We need an arm that turns a gear drive's torque into push and pull on a levelling rod, on the outside of a palletizing robot.

Take the drive's axis and its output face as datum. The output disc is 130 across, with nine M10 threads on a 100 circle, in three groups of three, 21° apart. An O-ring in its face, 53 inside, keeps the grease in. The drive's housing, 160 across, starts 7 mm back from that face. The rod's pin stands 445 from the axis. It is 30 in diameter, reaches 9 mm into this part with a 0.5 mm chamfer at its tip, and is held by an M12 screw along its middle. The pin's 46 mm spacer bears on this part 6 mm back from the output face, toward the drive, and the rod's centre line runs 28 mm back.

The drive is rated at 1,000 N m and peaks at 2,500 N m. At the worst end of its travel the rod lies 15° off the line from axis to pin, and then carries 8.7 kN, or 21.7 kN at the peak. Grease for the drive has to enter through this part. The hall is dusty. 200 a year.

The rod runs beside the arm, so its force bends the arm out of plane as well as in it. That decides the section. I cast it in ductile iron and mill both sides.

The plate is 24 thick and tapers from 136 wide at the axis to 52 at the pin. Its middle lies 36 mm from the rod's line. Near the pin boss, 8.7 kN × cos 15° × 36 mm is about 300 N m on a section 58 by 24, or roughly 54 MPa. The push along the plate and the bending in its plane bring that to about 66, where ductile iron yields at 250 or more. At the peak, 21.7 kN makes it about 165 MPa. The peak sets the thickness: a plate of 18 would see about 280 MPa, some 12% over, and could yield.

Both bosses are 28 thick. The large one has a recess of 130, 6 deep, which centres it on the output disc, and nine clearance holes. At the other end the pin sits in a 30 mm bore, 10 deep, so that the bore takes the side load (38 MPa over the 7.7 mm that touch, 94 at the peak) and the M12 thread behind it only clamps. An M6 port in the hub's middle takes the grease nipple.

CAD program (build123d, mm):

```python
"""Crank. Works the levelling rod.

The drive's axis is the Y axis; its output face lies at y = -280, with the drive on the +Y side.
"""

import math
from collections import namedtuple
from build123d import *

LEVER = 445


def polar(r, angle, about=(0, 0)):
    return (about[0] + r * math.cos(math.radians(angle)), about[1] + r * math.sin(math.radians(angle)))


DRAFT = 1.5
STOCK = 4
FACE_CUT = 8
LEAD_IN = 0.8
PITCH = {3: 0.5, 4: 0.7, 5: 0.8, 6: 1, 8: 1.25, 10: 1.5, 12: 1.75, 16: 2, 20: 2.5, 24: 3, 36: 3}
TAP_DRILL = {3: 2.5, 4: 3.3, 5: 4.2, 6: 5, 8: 6.8, 10: 8.5, 12: 10.2, 16: 14, 20: 17.5, 24: 21, 36: 33}
CLEAR = {3: 3.4, 4: 4.5, 5: 5.5, 6: 6.6, 8: 9, 10: 11, 12: 13.5, 16: 17.5, 20: 22}
HEAD = {3: 5.5, 4: 7, 5: 8.5, 6: 10, 8: 13, 10: 16, 12: 18, 16: 24, 20: 30}  # ISO 4762
DRILL_POINT = 140
Seat = namedtuple("Seat", "name plane face bores holes cored", defaults=(0, (), (), 0))
Holes = namedtuple("Holes", "kind d depth points through sunk below", defaults=(((0, 0),), False, 0, 0))


def corners_of(w, h, about=(0, 0)):
    return [(about[0] + i * w / 2, about[1] + j * h / 2) for i, j in ((-1, -1), (1, -1), (1, 1), (-1, 1))]


def far(y, at=(0, 0)):
    """A face that looks to -Y, about the point (x, z)."""
    return Plane((at[0], y, at[1]), (1, 0, 0), (0, -1, 0))


def near(y, at=(0, 0)):
    """A face that looks to +Y, about the point (x, z)."""
    return Plane((at[0], y, at[1]), (1, 0, 0), (0, 1, 0))


def outline(corners, plane=Plane.XY):
    """A sketch through corners (x, y) or (x, y, radius)."""
    if sum(a[0] * b[1] - a[1] * b[0] for a, b in zip(corners, [*corners[1:], corners[0]])) < 0:
        corners = corners[::-1]
    points, turns = [Vector(c[0], c[1]) for c in corners], []
    for k, corner in enumerate(corners):
        p, r = points[k], corner[2] if len(corner) > 2 else 0
        a, b = (points[k - 1] - p).normalized(), (points[(k + 1) % len(points)] - p).normalized()
        half = math.radians(a.get_angle(b)) / 2
        turns.append((p + a * (r / math.tan(half)), p + (a + b).normalized() * (r / math.sin(half) - r), p + b * (r / math.tan(half))) if r else (p,))
    with BuildSketch(plane, mode=Mode.PRIVATE) as sketch:
        with BuildLine():
            for before, turn in zip(turns[-1:] + turns, turns):
                if (before[-1] - turn[0]).length > 1e-6:
                    Line(before[-1], turn[0])
                if len(turn) > 1:
                    ThreePointArc(*turn)
        make_face()
    return sketch.sketch


def discs(d, points=((0, 0),), plane=Plane.XY, bore=0):
    """A sketch of circles or rings."""
    with BuildSketch(plane, mode=Mode.PRIVATE) as sketch:
        with Locations(*points):
            Circle(d / 2)
            if bore:
                Circle(bore / 2, mode=Mode.SUBTRACT)
    return sketch.sketch


def turned(profile, plane=Plane.XY, mode=Mode.ADD):
    """Revolves the corners (radius, height) about the plane's normal."""
    revolve(outline(profile, Plane(plane.origin, plane.x_dir, -plane.y_dir)), Axis(plane.origin, plane.z_dir), mode=mode)


def slab(corners, y0, y1, edge=0):
    """A cast plate with the side view (x, z, radius): widest at y0, drafted toward y1, and rounded there."""
    plane, flip = (near(y0), -1) if y1 > y0 else (far(y0), 1)
    with BuildPart(mode=Mode.PRIVATE) as plate:
        extrude(outline([(x, flip * z, r) for x, z, r in corners], plane), abs(y1 - y0), taper=DRAFT)
        if edge:
            fillet(plate.faces().sort_by(Axis(plane.origin, plane.z_dir))[-1].edges(), edge)
    return plate.part


def drilled(holes):
    """Diameter and full depth of the drill that opens these holes."""
    if holes.kind == "tap":
        return TAP_DRILL[holes.d], holes.depth + (0 if holes.through else 3 * PITCH[holes.d])
    if holes.kind == "ream":
        return holes.d - 0.3, holes.depth + (0 if holes.through else 2)
    return holes.d, holes.depth


def drill_point(d):
    return d / 2 / math.tan(math.radians(DRILL_POINT / 2))


def counterbore(d):
    return next(HEAD[m] for m in CLEAR if CLEAR[m] == d) // 1 + 2


def cutter(profile):
    with BuildPart(mode=Mode.PRIVATE) as room:
        turned(profile)
    return room.part


def machine(*seats):
    """Cuts the faces, the bores with their lead-ins, and the holes of these seats."""
    faces, bores, drillings = [], [], []
    for seat in seats:
        if seat.face:
            with BuildPart(mode=Mode.PRIVATE) as skim:
                extrude(outline(corners_of(*seat.face)) if isinstance(seat.face, tuple) else discs(seat.face), FACE_CUT)
            faces.append(seat.plane * skim.part)
        wall, mouth = [], 0
        for d, depth in seat.bores:
            wall += [(d / 2 + LEAD_IN, -mouth), (d / 2, -mouth - LEAD_IN), (d / 2, -depth)]
            mouth = depth
        if wall:
            bores.append(seat.plane * cutter([(0, 0), *wall, (0, -mouth)]))
        for holes in seat.holes:
            d, depth = drilled(holes)
            wall = [(counterbore(d) / 2, 0), (counterbore(d) / 2, -holes.sunk), (d / 2, -holes.sunk)] if holes.sunk else [(holes.d / 2, 0)]
            wall += [(holes.d / 2, -holes.depth)] + ([(d / 2, -holes.depth), (d / 2, -depth)] if depth > holes.depth else [])
            hole = cutter([(0, 0), *wall, (0, -depth - (0 if holes.through else drill_point(d)))])
            drillings += [seat.plane * Pos(x, y, -holes.below) * hole for x, y in holes.points]
    add(faces + bores + drillings, mode=Mode.SUBTRACT)


Reducer = namedtuple("Reducer", "carrier case flange length nose seat back bolts groups head_seat bore sun cranks pins ratio")
TILT_RV = Reducer(130, 160, 200, 62, 7, 38, 58, (10, 182, 8), (3, 100, 21, 10), 0, 34, 16, 66, 60, 185)
RECESS = 6  # how deep a carrier sits in what it turns


def carrier_bolts(rv):
    count, pcd, apart, _ = rv.groups
    return [polar(pcd / 2, middle + apart * (k - (count - 1) / 2)) for middle in (60, 180, 300) for k in range(count)]


def clamping(plane, points, depth):
    # Holes by which the casting is screwed to the machine's table; they stay open
    return Seat("clamping holes", plane, holes=[Holes("drill", 6.6, depth, points, True)])


TILT_SEAT = -212
ADAPTER_FLANGE = 10
TILT_FACE = TILT_SEAT - ADAPTER_FLANGE - TILT_RV.back
CRANK_IN, CRANK_OUT, CRANK_Y = TILT_FACE + RECESS, TILT_FACE - 22, (TILT_FACE + 4, TILT_FACE - 20)
CRANK = [(0, -68, 10), (LEVER, -26, 10), (LEVER, 26, 10), (0, 68, 10)]
ROD_PIN_D = 30


def rod_pin_seat(plane, metal):
    return Seat("rod pin", plane, 76, [(ROD_PIN_D, 10)], [Holes("tap", 12, metal - 10, through=True, below=10)])


CRANK_SEATS = [
    Seat("carrier seat", near(CRANK_IN), 166, [(TILT_RV.carrier, RECESS), (24, RECESS + 5)], [Holes("drill", CLEAR[10], 22, carrier_bolts(TILT_RV), True, below=RECESS)]),
    rod_pin_seat(near(CRANK_IN, (LEVER, 0)), CRANK_IN - CRANK_OUT),
    Seat("screw face and grease port", far(CRANK_OUT), 166, holes=[Holes("tap", 6, 17, through=True)]),
    Seat("boss", far(CRANK_OUT, (LEVER, 0)), 76)]
CRANK_CLAMPS = [clamping(far(CRANK_Y[1]), [(120, 30), (120, -30), (370, 0)], CRANK_Y[0] - CRANK_Y[1])]


def crank_casting():
    with BuildPart() as crank:
        add(slab(CRANK, *CRANK_Y, 6))
        for x, d in ((0, 156), (LEVER, 68)):
            turned([(0, CRANK_OUT - STOCK), (d / 2, CRANK_OUT - STOCK, 5), (d / 2 + 1, CRANK_Y[0]), (d / 2, CRANK_IN + STOCK), (0, CRANK_IN + STOCK)], near(0, (x, 0)))
    return crank.part


with BuildPart() as crank:
    add(crank_casting())
    machine(*CRANK_CLAMPS, *CRANK_SEATS)

result = crank.part
```
